Under the front of a camera crane's two seats, one cross member ties the platform's side rails together and holds the floor down. The rails are 76.2 mm high, and their inner faces stand 438.9 mm to either side of the centreline. The floor, a 6.35 mm plate, lies flat across rails and member. It is fixed by two M6 screws, 16 mm long, that stand 95 mm to either side of the centreline and are put in from above, with no access below. An opening in the floor begins 65 mm behind the screws. Each rider weighs up to 1,000 N and sits 324 mm from the centreline. One member is needed a year.

The floor has to lie flat, so the member is as deep as the rails: a box section 50.8 mm wide and 76.2 mm high, sawn to 877.8 mm to fit between them and welded at its ends. It ends 40 mm short of the floor's opening.

Strength doesn't decide the section. With 1,000 N at 115 mm from each end, the bending is 115 N m. The section modulus, less the rounded corners, is 24,100 mm³, and 115,000 / 24,100 gives 5 MPa in S235.

The wall is decided by the screws. Nobody can hold a nut below, so the M6 threads are cut in the top wall itself, and 6.35 mm gives six turns. A 3 mm wall would give three. The screws reach 9.6 mm below the floor, right through the wall into the hollow, so the holes need no depth control.

The part in FreeCAD (millimetres):

```python
"""Seat member. It lies along z, with y up; the origin is at the middle of its length and section, on the crane's centreline."""

import FreeCAD as App
import Part
from FreeCAD import Vector

PLATE6 = 6.35
INCH = 25.4
TUBE2 = 2 * INCH
TUBE3 = 3 * INCH
RAIL_Y = 477
RAIL_FRONT = -760
CROSS_X = (RAIL_FRONT + INCH, -480)
CROSS_L = 2 * RAIL_Y - TUBE3
FLOOR_SCREWS = [(CROSS_X[1], -95), (CROSS_X[1], 95)]


def bore(shape, diameter, depth, places):
    """Holes down from each place, flat-ended."""
    tools = [Part.makeCylinder(diameter / 2, depth + 2, place - Vector(0, depth, 0), Vector(0, 1, 0)) for place in places]
    return shape.cut(tools)


def rounded_bar(width, height, radius, length):
    """A bar along z, centred on the origin, with its long edges rounded."""
    bar = Part.makeBox(width, height, length, Vector(-width / 2, -height / 2, -length / 2))
    return bar.makeFillet(radius, [e for e in bar.Edges if e.BoundBox.ZLength > length / 2])


def box_section(width, height, wall, length):
    outside = rounded_bar(width, height, 2 * wall, length)
    inside = rounded_bar(width - 2 * wall, height - 2 * wall, wall, length)
    return outside.cut(inside)


x = CROSS_X[1]
screws = FLOOR_SCREWS

member = box_section(TUBE2, TUBE3, PLATE6, CROSS_L)
member = bore(member, 6, PLATE6 + 1, [Vector(at - x, TUBE3 / 2, -y) for at, y in screws])

result = member
Part.show(result)
```
